- A sliding collar at the foot of a telescopic mast's moving tube. It keeps that tube centred in the fixed one.
- Moving tube: 66 (x) × 40 (y) outside, corners rounded to 3. Datum: its axis, z = 0 at its lower end.
- Fixed tube: 74 × 48 inside, extruded aluminium, so its bore varies a little.
- The moving tube takes pins at x = ±14, z = 15 on both y faces, pressed in from outside once the collar is on; their heads are 8 across and 3.2 high, and they carry the collar along.
- Travel 305, some thousands of strokes, no regular greasing.
- Side force up to 380 N with the mast raised.
- Wet, some grit; 100 a year.

Aluminium sliding on aluminium would gall, so the collar is acetal, which runs dry and doesn't mind water. For a hundred a year I mill it from plate.

It should sit closely on the moving tube and slide in the fixed one. Inside it is 66.3 × 40.3 mm, and outside 73.4 × 47.4 mm, which leaves 0.3 mm a side for the scatter of the extrusion. The wall comes to 3.55 mm.

Four 8.2 mm holes let the pins in and then surround their heads. These are 3.2 mm high and stay below the collar's surface, so metal never touches the fixed tube.

At 30 mm high the wide face spreads 380 N over about 2,000 mm², or 0.2 MPa. Tilting loads the edges more, but there is ample margin for wear.

The model, in build123d:

```python
"""Middle tail guide."""

from build123d import *

UP = (0, 0, 1)
FORE = (0, 1, 0)
CUT = Mode.SUBTRACT


def grid(xs, ys):
    return [(x, y) for x in xs for y in ys]


def both(*values):
    return [s * v for v in values for s in (-1, 1)]


def on_y(y, points):
    return [(x, y, z) for x, z in points]


MAST_PLAY = (0.3, 0.6)
MAST_GAP = 4
COLLAR_L = 30
MAST_TUBES = {"outer": (80, 54, 313, 895), "middle": (66, 40, 313, 945), "inner": (52, 26, 313, 1030)}
PIN_HEAD = 8
PEGS = both(14)


def aim(point, way):
    return Location(Plane(origin=point, z_dir=way))


def boss(points, way, d, length, mode=Mode.ADD):
    with Locations(*[aim(p, way) for p in points]):
        Cylinder(d / 2, length, align=(Align.CENTER, Align.CENTER, Align.MIN), mode=mode)


def drill(points, way, d, depth):
    boss(points, way, d, depth, CUT)


def pad(sketch, z0, z1, mode=Mode.ADD):
    extrude(Plane.XY.offset(z0) * sketch, z1 - z0, dir=UP, mode=mode)


def oblong(x0, x1, y0, y1, r=0):
    with BuildSketch() as s:
        with Locations(((x0 + x1) / 2, (y0 + y1) / 2)):
            RectangleRounded(x1 - x0, y1 - y0, r) if r else Rectangle(x1 - x0, y1 - y0)
    return s.sketch


def block(x0, x1, y0, y1, z0, z1, r=0, mode=Mode.ADD):
    pad(oblong(x0, x1, y0, y1, r), z0, z1, mode)


def slab(w, h, z0, z1, r=0, mode=Mode.ADD):
    block(-w / 2, w / 2, -h / 2, h / 2, z0, z1, r, mode)


def guide(w, h, gap, length, play, peg=0):
    """An acetal collar round a w x h tube: held in the mouth of the tube outside it by the tips of screws of size peg, or riding on pins in its own tube's tail."""
    out, room = play if peg else play[::-1]
    slab(w + 2 * gap - out, h + 2 * gap - out, 0, length, 1)
    slab(w + room, h + room, 0, length, 3 + play[1] / 2, CUT)
    drill(on_y(-h / 2 - gap, grid(PEGS, [length / 2])), FORE, (peg or PIN_HEAD) + 0.2, h + 2 * gap)


stage = "middle"
fixed = False

w, h = MAST_TUBES[stage][:2]
with BuildPart() as p:
    guide(w, h, MAST_GAP, COLLAR_L, MAST_PLAY, 3 if fixed else 0)
    if stage == "inner" and fixed:
        block(-w / 2 - MAST_GAP, -w / 2 + 1, -3.5, 3.5, 0, COLLAR_L, mode=CUT)  # not in this collar: a slot for a rope, in the guide fixed round the inner tube

result = p.part
```
